Each side-brush arm of a sweeper swings through about 10 degrees on a fixed steel tube, and a bush at each end of the tube must keep steel off steel. The tube is 84 mm long with a 16 mm bore and a 24.8 mm outside diameter. It stands between the arm's two cheeks, which are 92 mm apart, and a stainless pin of 11.95 mm passes through cheeks and tube. A bush sees up to 250 N across the pin, and some side thrust from the cheek. Water and grit get in and nobody will grease it. 1,200 a year.

No grease and plenty of water point to a plastic that slides dry and hardly swells. Acetal does both, and it turns cleanly from rod, which suits 1,200 pieces without a mould.

The barrel is 16.1 mm in diameter, a press fit in the 16 mm bore, and 16 mm long. Pressing closes the bore by about 0.1 mm. It is therefore turned to 12.2 mm and ends near 12.1 mm, which leaves the pin 0.15 mm of play in diameter.

A flange keeps the cheek off the tube. Each side has (92 - 84) / 2 = 4 mm of room, and a 3.5 mm flange leaves 0.5 mm of play. Its 21.5 mm diameter stays inside the tube's outline.

The pressure is mild: 250 / (12 × 19.5) = 1.1 MPa.

The part in FreeCAD (millimetres):

```python
"""Arm bush."""

import FreeCAD as App
import Part
from FreeCAD import Vector

ARM_PIN_D = 12
EDGE = 0.5

flange = Part.makeCylinder(21.5 / 2, 3.5, Vector(0, 0, -3.5))
sleeve = Part.makeCylinder(16.1 / 2, 16)
bore = Part.makeCylinder((ARM_PIN_D + 0.2) / 2, 19.5, Vector(0, 0, -3.5))  # the press fit closes the bore by 0.1
bush = flange.fuse(sleeve).cut(bore).removeSplitter()

# every outer corner, the bore's ends too, but not the inner corner between flange and sleeve
circles = [e for e in bush.Edges if isinstance(e.Curve, Part.Circle)]
corners = [e for e in circles
           if abs(e.Curve.Center.z) > 0.01 or e.Curve.Radius > 16.1 / 2 + 0.01]
bush = bush.makeChamfer(EDGE, corners)

result = bush
Part.show(result)
```
